Needed: 600 a year, to close the outer side of a pivot bearing on a robot's spring balancer. The balancer rocks through about 30° on two such pivots.

- Datum: the machined outer face of the iron ear, 114 mm across.
- The ear is bored 72 mm. A needle bearing, 50 × 72 × 23 mm, lies in it with its end 7 mm below the face. Both of its rings must be kept from working outward.
- A 50 mm pin turns in the bearing and ends 8 mm outside the face.
- A bought shaft seal, 50 × 68 × 8 mm, has to run on the pin.
- The ear has twelve M6 threads, 12 mm deep, on a 92 mm circle.
- The bearing takes the 30 kN radial load; the cap sees only light end thrust.
- Dust and splashing water.

Everything here is concentric and lightly loaded, so a ring turned from C45 bar and drilled on the mill does the job. Blackening is enough protection on a greased joint.

A spigot of 71.9 mm enters the 72 mm bore by 7 mm and stops against the bearing's outer ring. Inside it a lip closes to 53 mm, which clears the pin by 1.5 mm and overlaps the inner ring. The lip stands 1 mm back from the bearing, so it retains the inner ring without rubbing on it.

The flange is 108 mm across, inside the ear's 114 mm face, and 8 mm thick. That is exactly the seal's width, so the seal sits flush in a 68 mm seat and the pin ends level with it. The twelve screw heads sink 4 mm into counterbores, which leaves 4 mm of steel under each.

The part in FreeCAD (millimetres):

```python
"""Trunnion cap."""

import math
import FreeCAD as App
import Part
from FreeCAD import Vector


def polar(radius, angle, x=0, y=0):
    return (x + radius * math.cos(math.radians(angle)), y + radius * math.sin(math.radians(angle)))


def circle_of(count, d, first=0):
    return [polar(d / 2, first + 360 * k / count) for k in range(count)]


PILOT_FIT = 0.1  # off a pilot that sits more loosely
LEAD = 0.6  # lead-in chamfers
CLEAR = {3: 3.4, 4: 4.5, 5: 5.5, 6: 6.6, 8: 9, 10: 11, 12: 13.5, 16: 17.5}
NA4910_BORE, NA4910_D, NA4910_WIDTH = 50, 72, 23
TRUNNION_SEAL_D = 68
EAR_OUTER = 194
NEEDLE_START = 164
TRUNNION_CAP_SPOTS = circle_of(12, 92, 15)
CAP_SPIGOT = EAR_OUTER - NEEDLE_START - NA4910_WIDTH  # it holds the needle bearing's outer ring, and a lip keeps the inner one on

pilot = (NA4910_D - PILOT_FIT) / 2
rim = 108 / 2
recess = 64 / 2
lip = (NA4910_BORE + 3) / 2
seat = TRUNNION_SEAL_D / 2
start, end = -CAP_SPIGOT, 8


def half_section():
    """The section of the cap, to be revolved about z."""
    outside = [
        (pilot - LEAD, start),
        (pilot, start + LEAD),
        (pilot, 0),
        (rim - LEAD, 0),
        (rim, LEAD),
        (rim, end - LEAD),
        (rim - LEAD, end),
    ]
    inside = [
        (recess + LEAD, start),
        (recess, start + LEAD),
        (recess, start + 1),
        (lip + LEAD, start + 1),
        (lip, start + 1 + LEAD),
        (lip, -LEAD),
        (lip + LEAD, 0),
        (seat, 0),
        (seat, end - LEAD),
        (seat + LEAD, end),
    ]
    points = [Vector(r, 0, z) for r, z in outside + inside[::-1]]
    return Part.Face(Part.makePolygon(points + points[:1]))


def hole_shapes(x, y):
    """A clearance hole and the counterbore for its screw head."""
    return [
        Part.makeCylinder(CLEAR[6] / 2, 8, Vector(x, y, end - 8)),
        Part.makeCylinder(11 / 2, 4, Vector(x, y, end - 4)),
    ]


piece = half_section().revolve(Vector(0, 0, 0), Vector(0, 0, 1), 360)
piece = piece.cut([hole for x, y in TRUNNION_CAP_SPOTS for hole in hole_shapes(x, y)])

result = piece
Part.show(result)
```
